Two small drawers run side by side in a wardrobe, and between them each needs an upright for its inner slide: 300 a year, and one piece should serve both hands. Taking the centreline, the door faces and the lower board's upper face as zero, the slide's face is 20 mm from the centreline, and its 4 x 16 screws (14 mm in the wood) sit 89, 281 and 473 mm back and 73.5 mm up. The boards below and above are 147 mm apart, each with a housing 7 mm deep from 10.9 to 20.1 mm off the centreline; a front frame ends 45 mm back, the rear panel starts at 569 mm, the other upright begins just past the centreline, and a drawer carries 10 kg and comes out 375 mm.

A slide needs a flat, stable face that holds short screws, so this is 18 mm plywood, 524 mm from front to back, which fills the space between frame and rear panel. It takes up 2 to 20 mm from the centreline and leaves 4 mm between the pair.

Half its thickness runs on as a 9 mm tongue, flush with the slide's face, to suit the housings. Over the tongues it measures 160.6 mm, 0.4 mm less than the 161 mm between the housings' floors, so the boards can close. The shoulders are 145 mm apart and clear each board by 1 mm, so they can't hold the joint open.

The slide's holes lie at exactly half height. Turned upside down, the same piece therefore serves the other drawer. They are 2.8 mm in diameter and 15 mm deep, 3 mm short of the far face.

CAD program (CadQuery, mm):

```python
"""Divider. The right-hand one; the left is the same, upside down.

x = 0 is the middle of its thickness, 11 mm to the right of the centreline; y = 0 is at the door faces;
z = 0 is its half height, 73.5 mm above the lower board's upper face.
"""

import cadquery as cq

REAR = 569
PLY = 18
TONGUE = 9
HOUSING = 7
END_PLAY, PANEL_PLAY = 0.4, 1  # taken off the length over the tongues, and off each shoulder
MID_DECK, LEDGE = 480, 645  # upper faces
POST_BACK = 45
SLIDE_Y = PLY + 2
PLATE = 2  # thickness of the slide under its screw heads
PILOT = 2.8
SCREW_LENGTH = 16
SLIDE_HOLES = [(x, 0) for x in (69, 261, 453)]

between = LEDGE - PLY - MID_DECK
panel = cq.Workplane("XY", origin=(0, POST_BACK, 0)).box(
    PLY, REAR - POST_BACK, between - 2 * PANEL_PLAY, centered=(True, False, True)
)
tongue = cq.Workplane("XY", origin=(PLY / 2 - TONGUE, POST_BACK, 0)).box(
    TONGUE, REAR - POST_BACK, between + 2 * HOUSING - END_PLAY, centered=(False, False, True)
)

result = (
    panel.union(tongue)
    .copyWorkplane(cq.Workplane("YZ", origin=(PLY / 2, SLIDE_Y, 0)))
    .pushPoints(SLIDE_HOLES)
    .hole(PILOT, SCREW_LENGTH - PLATE + 1)
)
```
